- Anchors one end of a pull spring inside a small ball slide. One post stands on the rail and another hangs from the carriage; the same part must serve both.
- Datum: the flat aluminium face round the post's hole. The hole is reamed 2.5 mm and is 4 mm deep.
- Spring loop: 0.6 mm wire with a 3.8 mm opening. It pulls square to the post, 3 mm above the datum, and must stay at that height.
- The loop is drawn over the post's free end during assembly.
- Room: the opposite face slides past 6 mm above the datum. Both posts lie in a slot 6 mm wide.
- Load: 4 to 13 N, always from the same side, changing as the slide travels.
- Closed in, in room air, with a film of grease nearby.
- Four per unit, 2,000 a year.

The loop has to slip over the post easily and then stay at one height. A 3.2 mm head passes the 3.8 mm opening, and the wire drops into a neck of 1.6 mm diameter. The neck is 0.8 mm deep, more than the 0.6 mm wire, so the loop cannot ride off. It is 1.5 mm wide and centred 3 mm above the shoulder, on the spring's line. That is too wide: the wire can settle up to 0.45 mm above or below that line, so the loop does not stay at its height, and the spring's 5 mm coils then clear the nearer face by only 0.05 mm. The neck must be narrowed to 1 mm about the same line; the wire then strays by 0.2 mm at most, and the coils clear the face by 0.3 mm.

The post stands 4.8 mm high and leaves 1.2 mm to the face that slides past.

The neck is the weakest section. With the wire at its upper edge the lever is 1.2 mm, and 13 × 1.2 / 0.40 = 39 MPa, which is low for 303 stainless. This steel turns well and needs only passivating against rust. Shank, neck and head are cut in one chucking before parting off.

The shank is 2.52 mm for a press fit, with a tapered lead-in. At 3.4 mm long it stops short of the hole's floor, so the shoulder sets the height.

Pressing in loads the neck far more than the spring does. The aluminium yields round the hole and grips the shank with about 276 MPa; over 22 mm², with a greased friction of 0.1, that takes about 600 N. Through the neck's 2.0 mm² this would be 300 MPa, and annealed 303 yields at about 240 MPa. So the post must not be pushed in by its head, but by the collar below the neck, with a split sleeve 5.8 mm across whose 0.9 mm thick lip lies in the narrowed neck.

The model, in CadQuery:

```python
"""Spring post. Pressed in up to its shoulder, the origin; the spring's loop lies in the neck under its head"""

import cadquery as cq

PRESS, PIN_PRESS = 0.03, 0.02  # interference of shanks, and of pins of 3 or less
LEAD_IN, LEAD_IN_L = 0.15, 0.4  # taper on what is pressed in
SPRING_H = 5.5
SPRING_FLOOR = 2.5
POST_D, POST_H, POST_SHANK_D, POST_NECK_D, POST_NECK_L = 3.2, 4.8, 2.5, 1.6, 1.5
SHANK_L = 3.4
POST_NECK_AT = SPRING_H - SPRING_FLOOR


def press_shank(d, length, tight=PRESS, lead=LEAD_IN_L):
    """A shank for a reamed seat of that diameter, with its lead-in, down from the origin."""
    radius = (d + tight) / 2
    return (
        cq.Workplane("XZ")
        .polyline([
            (0, 0),
            (radius, 0),
            (radius, lead - length),
            (radius - LEAD_IN, -length),
            (0, -length),
        ])
        .close()
        .revolve(360, (0, 0, 0), (0, 1, 0))
    )


def ring_groove(root_d, outer_d, width):
    """The room of a turned groove, about the origin."""
    return cq.Workplane("XY").circle(outer_d / 2).circle(root_d / 2).extrude(width / 2, both=True)


result = (
    cq.Workplane("XY")
    .circle(POST_D / 2)
    .extrude(POST_H)
    .union(press_shank(POST_SHANK_D, SHANK_L, PIN_PRESS))
    .cut(ring_groove(POST_NECK_D, 2 * POST_D, POST_NECK_L).translate((0, 0, POST_NECK_AT)))
)
```
